Four stacked units form a home battery tower. One part on each side, near the rear edge, ties them together so that none can be lifted off unnoticed.

- Datum: floor, z up; y from the tower's middle to the back.
- Each unit offers one M4 thread in its flat side, at y 161 and z 27, 53, 223 and 393. Screw heads are 8 mm across.
- A unit may sit 0.5 mm off the one below it, so the top one may be up to 1.5 mm off the base.
- Room: z 0 to 424, y up to 175. The tower is 540 wide and may grow to 650.
- Worst load: the tower is hoisted by its top unit with the floor anchors out. 92 kg then hang on two sides: 92 x 9.81 / 2 = 451 N each.
- Fitted on site, and taken off with a screwdriver to exchange a unit. Hands touch it.
- Sheltered outside wall, rain, -10 to 55 °C.
- 40,000 a year.

The four threads lie in one plane and on one line, so a flat strip does the job: 406 x 22 mm, 2 mm thick, with one hole for each unit.

The holes are 5.5 mm for M4 screws. That gives 0.75 mm in every direction, so any two screws may be 1.5 mm out of line. Three joints of 0.5 mm add up to just that, and the strip can also lean to follow them. The 8 mm heads still cover the holes.

The weakest section is at a hole: (22 - 5.5) x 2 = 33 mm². Under 451 N it sees 14 MPa, so plain DC01 is strong enough for the straight pull. But two strips do not hold the hoisted tower level: they sit at y 161 and the weight's middle is near y 0, so the hanging units tip forward with 902 x 0.161 = 145 Nm, and one screw a side in each unit is only a hinge. So the tower takes a second pair of these strips at y -161, which makes 80,000 a year. The four share the load at 902 / 4 = 226 N each, or 7 MPa. The designers of the base, the modules and the top unit are asked for the threads: one more M4 in each side of each unit, at y -161 and the same heights as at the rear. Until the units have them, the tower may only be hoisted unit by unit, with the strips off. The tower's model still places the strip at y 161 only and lacks the second pair.

The strip is pierced and blanked in one press tool. Its corners are rounded to 8 mm, because the installer handles it and it stands proud of the tower's side. For the same reason its edges are broken by 0.25 mm on both faces, holes included: left sharp from the press, they would cut a hand. A powder coat protects it from rain. It runs from z 3 to z 409, clear of the floor.

CAD program (build123d, mm):

```python
"""Tie strip, drawn flat on z = 0 with its middle at the origin.

On the tower its y axis points up and its x axis lies along the depth; the origin is at y 161 or -161, z 206 there.
"""

from build123d import *

BASE_H = 40
MODULE_H = 170
MODULES = 2
CLEAR = {3: 3.4, 4: 4.5, 5: 5.5, 6: 6.6}
TIE_SCREW_Z = 13
TIE_W, TIE_T, TIE_FROM, TIE_TO = 22, 2, 3, 409
TIE_HOLES = [BASE_H - TIE_SCREW_Z] + [BASE_H + k * MODULE_H + TIE_SCREW_Z for k in range(MODULES + 1)]
EDGE_BREAK = 0.25  # on both faces, holes included: hands touch the strip
CUT = Mode.SUBTRACT
MIDDLE = ((0, 0),)


def level(z):
    return Plane.XY.offset(z)


def plates(plane, w, h, r=0, at=MIDDLE):
    with BuildSketch(plane) as sketch:
        with Locations(*at):
            if 2 * r >= min(w, h):
                SlotOverall(max(w, h), min(w, h), rotation=0 if w > h else 90)
            elif r:
                RectangleRounded(w, h, r)
            else:
                Rectangle(w, h)
    return sketch.sketch


def discs(plane, d, at=MIDDLE):
    with BuildSketch(plane) as sketch:
        with Locations(*at):
            Circle(d / 2)
    return sketch.sketch


size = (TIE_W, TIE_TO - TIE_FROM, 8)
t = TIE_T
holes = [(CLEAR[5], [(0, z - (TIE_FROM + TIE_TO) / 2) for z in TIE_HOLES])]
windows = ()

with BuildPart() as piece:
    extrude(plates(level(0), *size), t)
    for window, at in windows:
        extrude(plates(level(0), *window, at=at), t, mode=CUT)
    for d, at in holes:
        extrude(discs(level(0), d, at), t, mode=CUT)
    chamfer(piece.edges().group_by(Axis.Z)[0] + piece.edges().group_by(Axis.Z)[-1], EDGE_BREAK)

result = piece.part
```
